A pipette holder needs a nipple for the hose through which the user draws gentle suction by mouth or syringe. The holder's stem is an acrylic rod of 5 mm with a 1.2 mm bore along its axis, and a 0.3 mm silver wire lies in that bore. A side hole of 1.25 mm leads from the surface into it, and your piece is to be glued there.

The hose is soft silicone with a bore of 1 mm, pulled on and off by hand. Salt solution will sometimes be sucked back. Nothing may touch the wire or block the bore. Two go into each rig, 300 a year.

A plain length of drawn tube does this; a turned nipple with a barb would cost more and isn't needed for mild suction on a soft hose.

Tube of 1.2 mm outside fits the 1.25 mm hole with 0.025 mm of glue all round, and stretches the 1 mm hose by a fifth, so it holds by itself. The wall is 0.2 mm, which leaves a 0.8 mm way for the air.

It is cut 8 mm long and deburred. Glued in to 1.8 mm, it ends 0.7 mm from the stem's axis, just outside the 0.6 mm radius of the bore, so bore and wire stay free. The other 6.2 mm carry the hose.

Stainless 316 stands up to the salt solution better than the common free-cutting grades.

CAD program (build123d, mm):

```python
"""Suction port."""

from build123d import *

def section(points):
    """Half a section about Z from (r, z); a third number bends the way to that point into an arc of that radius."""
    with BuildSketch(Plane.XZ) as half:
        with BuildLine():
            for a, b in zip(points, points[1:] + points[:1]):
                RadiusArc(a[:2], b[:2], b[2]) if len(b) > 2 else Line(a[:2], b[:2])
        make_face()
    return half.sketch


def turned(p, points, mode=Mode.ADD):
    p.profile = section(points)
    revolve(p.profile, Axis.Z, mode=mode)


PORT_TUBE, PORT_L = (1.2, 0.2), 8

# Takes the hose through which the seal to the cell is drawn
d, wall = PORT_TUBE
with BuildPart() as p:
    turned(p, [(d / 2 - wall, 0), (d / 2, 0), (d / 2, PORT_L), (d / 2 - wall, PORT_L)])

result = p.part
```
